In a soft gripper, an M3 screw pulls a steel insert up against a nylon body. The nylon can't bear the screw's 700 to 1,200 N, so this part carries it from the screw head to the insert. It also keeps air in. Heights are from the insert's top face.

- Screw: flanged head 6.9 mm across, seated at 13.1, tightened to 0.7 N m. An O-ring 3 x 1 goes under the head.
- Insert: 3.2 mm guide bore with a 3.6 mm countersink. Its air holes start 2.45 mm from the axis and must stay open.
- Nylon body: 5.6 mm hole from 4.6 to 9.5, cut into by an air gallery on one side up to 7.4, then a 7.3 mm counterbore. An O-ring 5.5 x 1 seals in the counterbore.
- Below 4.6: a 10 mm air chamber, where air must pass.
- About 100 N stays on the nylon; keep it under 10 N/mm².
- Air: -0.5 to 1.2 bar. Wash water above.
- 600 a year.

A sleeve 13.1 mm long fills the distance from insert to screw head, so the force runs from steel to steel. I turn it from 304 bar, in two set-ups.

The foot is the tight spot. It may be only 4.9 mm wide, or it covers the air holes. Round the insert's countersink that leaves 8.7 mm², and 1,200 N gives 138 N/mm², which the steel bears. From there it tapers out to a 5.5 mm pilot over 3 mm, which leads it into its hole.

A knurl 4.5 mm long and 5.7 mm across bites into the 5.6 mm hole and takes the tightening torque. The 7.2 mm head rests on the nylon with about 15 mm², under 7 N/mm² for 100 N.

Both O-ring grooves leave 0.8 mm for 1 mm cord, a squeeze of a fifth. One is a recess in the top, 5.4 mm wide, and the screw's flange still bears on the rim round it. The other runs round the head and is 1.3 mm wide.

The part in CadQuery (millimetres):

```python
"""Seal bush."""

import cadquery as cq

FINGER_LENGTH = 77
LIP_SQUEEZE = 0.8  # the silicone finger has a lip between the insert and the nylon body, which is squeezed by this much and keeps the air in
CEILING_Z = FINGER_LENGTH - LIP_SQUEEZE
INSERT_TOP = CEILING_Z - 0.3
AIR_HOLE_D = 1.5
AIR_HOLE_R = 3.2
COUNTERBORE_D = 7.3
SCREW_SEAT_Z, BUSH_HOLE_D = 89, 5.6
BUSH_LENGTH, BUSH_BORE, BUSH_LEAD = SCREW_SEAT_Z - INSERT_TOP, 3.2, 0.3
BUSH_D, BUSH_HEAD = COUNTERBORE_D - 0.1, 3.6
BUSH_Z = SCREW_SEAT_Z - BUSH_HEAD
BUSH_FOOT_D, BUSH_TAPER = 2 * AIR_HOLE_R - AIR_HOLE_D, 3  # the foot tapers, to lead into its bore and to leave the air holes free
BUSH_PILOT_D, BUSH_KNURL_D, BUSH_KNURL = BUSH_HOLE_D - 0.1, BUSH_HOLE_D + 0.1, 4.5  # the knurl is drawn plain, at its mean diameter
SEAL_CORD, SEAL_GROOVE_DEPTH = 1, 0.8  # both O-rings are squeezed by a fifth
SCREW_GROOVE_D = 5.4
BUSH_GROOVE_WIDTH = 1.3
BUSH_GROOVE_LAND = 0.7
BUSH_GROOVE_D = COUNTERBORE_D - 2 * SEAL_GROOVE_DEPTH
BUSH_SEAL_Z = BUSH_Z + BUSH_GROOVE_LAND + BUSH_GROOVE_WIDTH / 2

bore, pilot, knurl, head, root = (d / 2 for d in (BUSH_BORE, BUSH_PILOT_D, BUSH_KNURL_D, BUSH_D, BUSH_GROOVE_D))
shoulder = BUSH_LENGTH - BUSH_HEAD
groove = (
    cq.Workplane("XY", origin=(0, 0, BUSH_SEAL_Z - INSERT_TOP - BUSH_GROOVE_WIDTH / 2))
    .circle(root + SEAL_CORD)
    .circle(root)
    .extrude(BUSH_GROOVE_WIDTH)
)
bush = (
    cq.Workplane("XZ")
    .polyline([(bore, 0), (BUSH_FOOT_D / 2, 0), (pilot, BUSH_TAPER), (pilot, shoulder - BUSH_KNURL - BUSH_LEAD), (knurl, shoulder - BUSH_KNURL),
               (knurl, shoulder), (head, shoulder), (head, BUSH_LENGTH), (bore, BUSH_LENGTH)])
    .close()
    .revolve(360, (0, 0, 0), (0, 1, 0))
    .cut(groove)
    .faces(">Z")
    .workplane(origin=(0, 0, BUSH_LENGTH))
    .hole(SCREW_GROOVE_D, SEAL_GROOVE_DEPTH)
)

result = bush
```
